We need the vertical plate of a welded bracket that carries a pneumatic clamp by its side. Datum: the table top, and the vertical centreline of the clamp's screw pattern, x toward the clamp's finger.

The plate stands on a 19 mm foot, 74 mm wide. A gusset backs it up to a height of 184 mm. The clamp has four M10 threads, 50 mm apart across and 45 mm in height, centred 238.5 mm up, with two 8 mm dowels 50 mm apart on the middle line. Its shaft is at x = 26, 316 mm up. An arm turns on it in the plane of your plate, and its hub sweeps a radius of 41 mm.

Closed, the clamp is pushed up with 3,000 N at x = 151, in a plane 28 mm from your plate's face. That face must be square to the foot. Four a year.

The clamp tries to tip this plate both ways. Along the arm the moment is 3,000 N × 0.151 m = 453 N m; across it, 3,000 N × 0.0375 m = 112 N m. I make it 74 mm wide, like the foot, and 19 mm thick. At the lower screws, with both holes taken off, the two give at most 45 and 36 MPa, which S235 bears easily.

It is laser cut from 20 mm plate and welded. Then the face is milled square to the foot, and the holes are drilled and reamed, so the welds can't tilt the clamp.

The top ends 273 mm above the table. The hub comes down to 275 mm, so 2 mm stay free, and 6.5 mm of steel remain above the upper holes. The dowel holes are 7.98 mm, so the pins stay in the plate.

CAD program (CadQuery, mm):

```python
"""High upright."""

import cadquery as cq

CLEARANCE = {5: 5.5, 6: 6.6, 8: 9, 10: 11, 12: 13.5, 16: 17.5}
TIGHT = 0.02                                            # the piece that is screwed on is reamed so much smaller, and keeps its dowels
SIDE = (10, 50, 45, 8)                                  # side face of the clamp: thread, screws wide, screws high, dowel
SIDE_DROP = 77.5                                        # middle of the pattern below a clamp's shaft
RISER_WIDTH = 74
RISER_PLATE = 19                                        # foot and face are milled square from 20 mm plate after welding
HIGH = 285
FRONT_SHORT = 12
SHEET = 2
SHIM = 5
BLOCK_HIGH = 25
SEAT = SHEET / 2 + BLOCK_HIGH + SHIM

thread, screws_wide, screws_high, dowel = SIDE
pattern_height = HIGH + SEAT - SIDE_DROP                # height of the screw pattern's middle above the table top
top = HIGH - FRONT_SHORT

# a plate that lies evenly about z = 0
part = (
    cq.Workplane("XY", origin=(0, RISER_PLATE, 0))
    .box(RISER_WIDTH, top - RISER_PLATE, RISER_PLATE, centered=(True, False, True))
    .edges("|Z and >Y")
    .fillet(5)
)

part = (
    part.faces(">Z")
    .workplane(origin=(0, pattern_height, 0))
    .rarray(screws_wide, screws_high, 2, 2)
    .hole(CLEARANCE[thread])
    .faces(">Z")
    .workplane(origin=(0, pattern_height, 0))
    .pushPoints([(-screws_wide / 2, 0), (screws_wide / 2, 0)])
    .hole(dowel - TIGHT)
)

result = part
```
